To clear a jam, an operator takes this part off a needle hopper by hand and puts it back in exactly the same place. It closes the hopper's open face. From the axis of a 100 mm drum, that face reaches from 28 to 138 mm out and from 35 mm below to 112 mm above. Seen from its open side, the hopper lies to the left of the drum. Two 6 mm dowels stand in it 100 mm out, at heights of -22 and 102 mm, and two M4 threads 78 mm out, at -6 and 102 mm.

The needles are 0.3 mm thick. The drum ends 7.5 mm short of the hopper's face, and the needles' ends stick out past it by 7.3 mm. They need support there, but a needle in the drum, its underside 49.73 mm from the axis, must pass freely. In work, there is 10 mm behind the face. Hopper and drum ride on a head that faces a second one; before the cover comes off, the two heads are driven apart, which leaves the way open. Quantity: 20 a year.

The job is a flat lid with one addition: something beside the drum for the needles' ends to rest on. I mill both from one piece of 303 stainless, so there is no joint for a needle to enter.

The lid is 6 mm thick, which leaves 4 mm behind it. The addition is a cheek, a slice of a disc about the drum's axis that reaches in to 0.15 mm from the drum's end. Its radius is 49.65 mm. A needle carried by the drum passes 0.08 mm above it, and those still waiting are held almost level with the rim.

Such gaps need good location, yet the lid must come off by hand. Its dowel holes are 6.03 mm, a close slide. They are reamed through cover and hopper together, once the cheek is set true to the drum, and then opened to that size. Two plain holes take M4 thumb screws.

The part in OpenSCAD (millimetres):

```openscad
// Rear hopper cover.

$fn = 96;
eps = 0.01;

CLEAR_M4 = 4.5;
LEAD_IN = 0.5;
HEAD_X = [-138, 47];
HEAD_Z = [-35, 137];
DRUM_D = 100;
DRUM_Y = [20, 38.5];
NEEDLE_ROOM = [21.2, 46];
DRUM_GAP = 0.15;
CHEEK_GAP = 0.35;
HOPPER_X = -28;
HOPPER_TOP = 112;
HOPPER_DOWELS = [[-100, 0, -22], [-100, 0, 102]];
COVER_T = 6;
COVER_SCREWS = [[-78, 0, -6], [-78, 0, 102]];
COVER_SLIP = 6.03;  // the cover's holes are opened to slide on their m6 dowels

back = NEEDLE_ROOM[1] + COVER_T;
low = HEAD_Z[0] + 0.5;

// A box between two values of x, y and z.
module block(x, y, z) {
    translate([x[0], y[0], z[0]])
        cube([x[1] - x[0], y[1] - y[0], z[1] - z[0]]);
}

// Places children at each point, moved to the given y, with their z along +y.
module facing_y(points, y) {
    for (p = points)
        translate([p[0], y, p[2]])
            rotate([-90, 0, 0])
                children();
}

// Through hole.
module bore(d, depth) {
    translate([0, 0, -eps])
        cylinder(d = d, h = depth + 2 * eps);
}

// Reamed or bored hole with a lead-in.
module seat(d, depth) {
    bore(d, depth);
    translate([0, 0, -eps])
        cylinder(r1 = d / 2 + LEAD_IN + eps, r2 = d / 2, h = LEAD_IN + eps);
}

// Comes off by two thumb screws, with the heads driven apart.
// Its cheek bears the needles' butt ends beside the drum.
module hopper_cover() {
    difference() {
        union() {
            intersection() {
                facing_y([[0, 0, 0]], DRUM_Y[1] + DRUM_GAP)
                    cylinder(d = DRUM_D - 2 * CHEEK_GAP, h = NEEDLE_ROOM[1] - DRUM_Y[1], $fn = 360);
                block([HEAD_X[0], HOPPER_X], [0, back], [low, HOPPER_TOP]);
            }
            block([HEAD_X[0], HOPPER_X], [NEEDLE_ROOM[1], back], [low, HOPPER_TOP]);
        }
        facing_y(HOPPER_DOWELS, NEEDLE_ROOM[1])
            seat(COVER_SLIP, COVER_T);
        facing_y(COVER_SCREWS, NEEDLE_ROOM[1])
            bore(CLEAR_M4, COVER_T);
    }
}

mirror([0, 1, 0])
    hopper_cover();
```
